- Two of these carry an ice maker's condensing set on the machine's base, one under each side of the set.
- Distances are from the cabinet's back face, heights from the base's top face.
- Base: 2 mm stainless sheet, with upturned rims at 4 and 607 mm. The bin below supports it only near its edges, at about 42 and 578 mm.
- Condensing set: 33 kg, with a 2 mm foot. Each rail takes two M8 × 16 bolts, at 105 and 495 mm. They can be reached only from above, and nothing may pierce the base.
- Road shock of three times the weight gives about 240 N per bolt.
- The base may be damp, and the compressor vibrates.
- Yearly need: 3,000.

Bolts that go in from above, over a base that must stay whole, call for a raised rail with captive nuts. A hat section does this in one piece: 2 mm stainless 304, laser cut and folded, which spot welds well to the stainless base.

The rail is 25 mm high with a crown 32 mm wide. An M8 × 16 bolt through the 2 mm foot reaches 14 mm below the crown's top and ends 11 mm above the base. The 28 mm inside width leaves room for weld nuts, which two 10.5 mm holes centre. Brims of 16 mm on each side take the spot welds.

At 530 mm long, it also stiffens the base over most of the bin's opening. Without the base's help, 240 N at each bolt, 63 and 83 mm from the supports, would give 19 N m and some 17 MPa through the bolt hole.

The part in CadQuery (millimetres):

```python
"""Unit rail."""

import cadquery as cq

PLATE = 2
RAIL_H = 25
UNIT_RAIL = (-560, -30)
UNIT_Y = -300
UNIT_HOLES = (400, 390)

ends = UNIT_RAIL
middle = UNIT_Y
span = UNIT_HOLES[1]

# half of the folded section, bent with an inner radius of one plate thickness
hat = (
    cq.Workplane("XZ", origin=(0, ends[1], 0))
    .moveTo(0, RAIL_H - PLATE)
    .lineTo(14 - PLATE, RAIL_H - PLATE)
    .tangentArcPoint((14, RAIL_H - 2 * PLATE), relative=False)
    .lineTo(14, 2 * PLATE)
    .tangentArcPoint((14 + 2 * PLATE, 0), relative=False)
    .lineTo(32, 0)
    .lineTo(32, PLATE)
    .lineTo(14 + 2 * PLATE, PLATE)
    .tangentArcPoint((14 + PLATE, 2 * PLATE), relative=False)
    .lineTo(14 + PLATE, RAIL_H - 2 * PLATE)
    .tangentArcPoint((14 - PLATE, RAIL_H), relative=False)
    .lineTo(0, RAIL_H)
    .mirrorY()
    .extrude(ends[1] - ends[0])
)

hat = (
    hat.copyWorkplane(cq.Workplane("XY", origin=(0, middle, RAIL_H)))
    .pushPoints([(0, s * span / 2) for s in (-1, 1)])
    .hole(10.5, 2 * PLATE)  # they centre the DIN 929 nuts
)

result = hat
```
